Fitting at the inner end of a drone arm's folding part. Datum: middle of the parting face; x outboard, y sideways, z up.

- Arm tube: 30 mm outside, on the x axis, starting at x = 5; it may be drilled. Leads in a 10 mm sleeve pass through.
- Fixed half: flat face, y −18 to 19, z ±19. Its two knuckles, 23 mm apart, hold a vertical 5 mm bolt at (0, −23.5), with a 0.5 mm friction washer inside each.
- Fold: 115° towards −y, stopping on the fixed half's flank, y = −18, x −7 to 0.
- Latch: a hook 12 mm wide pulls on a vertical 4 mm pin, grip 22 mm, at (4, 24). Its toe can dip to y = 17.8.

Loads: 31 N·m lifting the outboard end, 4 N·m about z. Outdoors. 900 a year.

The 31 N·m tips the joint about its top edge, 19 mm above the latch's middle: 1.6 kN, about 0.8 kN each on hook and bolt. The lugs are small, so I mill the part from 7075.

Two ears, 4.8 mm thick and 12.4 mm apart, hold the pin. With 5 mm of lever they see 810 × 5 / 102 = 40 MPa. Between them the 8 mm flange is cut down to y = 17.2, so the hook's toe stays clear.

The middle knuckle is 22 mm high, which leaves room for both washers. Its heel is shaped to lie flat on the fixed flank at 115°.

The tube is glued 45 mm deep into a 30.2 mm bore in a 34 mm barrel. Two M3 screws from the side, on a flat-topped rib, enter holes in the tube and fix its angle. The lead passage is 24 mm wide and flares at the parting face.

CAD program (build123d, mm):

```python
"""Outer hinge."""

import math
from build123d import *

TUBE_D = 30
BOND = 0.1  # glue line round a drawn tube
SOCKET_D, SOCKET_DEPTH = TUBE_D + 2 * BOND, 45
FOLD = 115
HINGE_L, HINGE_H, HINGE_SIDE, HINGE_CORNER = 50, 38, 18, 5
OUTER_D = 34
FLANGE_T = 8
RIB_W = 8
WIRE_WAY = 24
HINGE_SCREWS = (23, 43)
PIVOT_Y = -23.5
PIVOT_D = 5
KNUCKLE_R = 5
KNUCKLE_H = 22
HEEL = 7
PIVOT_REACH, KNUCKLE_FLAT = -PIVOT_Y - HINGE_SIDE, 4.4
LATCH_Y = 24
CATCH_X = 4
LATCH_PIN = 4
EARS_GAP = 12.4
EARS_W = 22
CAM_FLOOR = 17.2
UP = (Align.CENTER, Align.CENTER, Align.MIN)


def polar(r, angle):
    return r * math.cos(math.radians(angle)), r * math.sin(math.radians(angle))


def turned(point, angle):
    return polar(math.hypot(*point), math.degrees(math.atan2(point[1], point[0])) + angle)


SOCKET_FLOOR = HINGE_L - SOCKET_DEPTH


def flange_outline(all_corners):
    with BuildSketch(Plane.YZ) as flange:
        with Locations((-HINGE_SIDE, 0)):
            Rectangle(HINGE_SIDE + HINGE_H / 2, HINGE_H, align=(Align.MIN, Align.CENTER))
        fillet(flange.vertices() if all_corners else flange.vertices().group_by(Axis.X)[-1], HINGE_CORNER)
    return flange.sketch


def socket_features(way):
    """The tube's socket with its lead-in, the cable way and the two M3 locating screws."""
    with BuildPart() as room:
        with BuildSketch():
            Polygon((0, 0), (way * (HINGE_L + 1), 0), (way * (HINGE_L + 1), SOCKET_D / 2 + 0.4), (way * HINGE_L, SOCKET_D / 2 + 0.4), (way * (HINGE_L - 0.4), SOCKET_D / 2),
                    (way * SOCKET_FLOOR, SOCKET_D / 2), (way * SOCKET_FLOOR, WIRE_WAY / 2), (way, WIRE_WAY / 2), (0, WIRE_WAY / 2 + 1), align=None)
        revolve(axis=Axis.X)
        with Locations([(way * x, 0, 0) for x in HINGE_SCREWS]):
            Cylinder(1.5, HINGE_H / 2, rotation=(90, 0, 0), align=UP)
    return room.part


flange, room, top = flange_outline(True), socket_features(1), HINGE_H / 2
with BuildPart() as half:
    extrude(flange, FLANGE_T)
    with BuildSketch(Plane.YZ):
        Circle(OUTER_D / 2)
        Rectangle(HINGE_SIDE, RIB_W, align=(Align.MAX, Align.CENTER))
        Polygon((-HINGE_SIDE, RIB_W / 2), (-HINGE_SIDE, -RIB_W / 2), polar(OUTER_D / 2 - 0.01, 218), polar(OUTER_D / 2 - 0.01, 142), align=None)
    extrude(amount=HINGE_L)
    # ears for the catch pin
    with BuildSketch(Plane.XY.offset(EARS_GAP / 2), Plane.XY.offset(-EARS_W / 2)):
        with Locations((CATCH_X, LATCH_Y)):
            Circle(FLANGE_T / 2)
            Rectangle(FLANGE_T, LATCH_Y - top + 4, align=(Align.CENTER, Align.MAX))
    extrude(amount=(EARS_W - EARS_GAP) / 2)
    with Locations((0, CAM_FLOOR, 0)):
        Box(FLANGE_T, top, EARS_GAP, align=(Align.MIN, Align.MIN, Align.CENTER), mode=Mode.SUBTRACT)
    # middle knuckle; its heel lies flat on the inner half when the arm is folded
    with BuildSketch():
        with Locations((0, PIVOT_Y)):
            Circle(KNUCKLE_R)
            heel = [turned(p, FOLD) for p in (polar(KNUCKLE_R, 68), (-0.5, PIVOT_REACH), (-HEEL, PIVOT_REACH))]
            Polygon((0, PIVOT_REACH), (0, 0), *heel, (3.4, -4.5), (FLANGE_T, 1.2), (FLANGE_T, PIVOT_REACH), align=None)
            Polygon((0, KNUCKLE_FLAT), (0, 2 * KNUCKLE_R), (-KNUCKLE_R, KNUCKLE_FLAT), align=None, mode=Mode.SUBTRACT)
    extrude(amount=KNUCKLE_H / 2, both=True)
    add(room, mode=Mode.SUBTRACT)
    with Locations((0, PIVOT_Y)):
        Hole(PIVOT_D / 2)
    with Locations((CATCH_X, LATCH_Y)):
        Hole(LATCH_PIN / 2)

result = half.part
```
